- Keeps draughts out of the space round a heated and cooled sample block when the instrument's lid is shut.
- It sits in a groove in the plastic underside of the lid. The groove is a rounded rectangle, 162 x 128 mm outside with 10 mm corners, 5 mm wide and 2.5 mm deep.
- The shut lid stands 1 mm above a flat, smooth deck. The deck is flat under the whole groove; a trough of 144 x 107 mm lies inside the loop.
- The lid is shut with one hand, with 40 N at most for everything, so the seal may add only a little.
- It must stay in the groove when the lid is open and hanging upright, and come out for cleaning.
- A platen at up to 110 °C works inside the loop. Spilled water and 70% ethanol reach it.
- 2,000 a year.

Silicone stays soft next to a 110 °C platen and withstands water and ethanol. The ring is compression moulded in one piece, so there is no joint to leak.

Its base is 2.5 mm high and fills the groove's depth. At 5.5 mm wide it is squeezed by 0.25 mm on each side of the 5 mm groove. That grip holds it without glue, and it can be pulled out and washed.

Only a thin lip reaches the deck. It hangs 1.7 mm below the lid, where the gap is 1 mm, so the deck always bends it by 0.7 mm. The lip flares outward by 2.6 mm on its outer face and thins from 1.1 mm at the root to 0.6 mm at the tip, measured along the deck. Leaning like this, it folds over as the lid comes down. An upright bead would have to be compressed along the whole loop, and the user's hand would have to supply that force.

The part in build123d (millimetres):

```python
"""Lid seal."""

from build123d import *

CUT = Mode.SUBTRACT
THIN = 2.5
SEAL = (162, 128)
SEAL_W = 5
SEAL_GRIP = 0.25
SEAL_LIP = 1.7


def grown(size, margin):
    return size[0] + 2 * margin, size[1] + 2 * margin


with BuildPart() as seal:
    with BuildSketch():
        RectangleRounded(*grown(SEAL, SEAL_GRIP), 10 + SEAL_GRIP)
        RectangleRounded(*grown(SEAL, -SEAL_W - SEAL_GRIP), 10 - SEAL_W - SEAL_GRIP, mode=CUT)
    extrude(amount=THIN)
    for root, tip, mode in ((3.2, 0.6, Mode.ADD), (4.3, 1.2, CUT)):  # a flared lip, which folds on the deck
        for inset, z in ((root, 0), (tip, -SEAL_LIP)):
            with BuildSketch(Plane.XY.offset(z)):
                RectangleRounded(*grown(SEAL, -inset), 10 - inset)
        loft(mode=mode)

result = seal.part
```
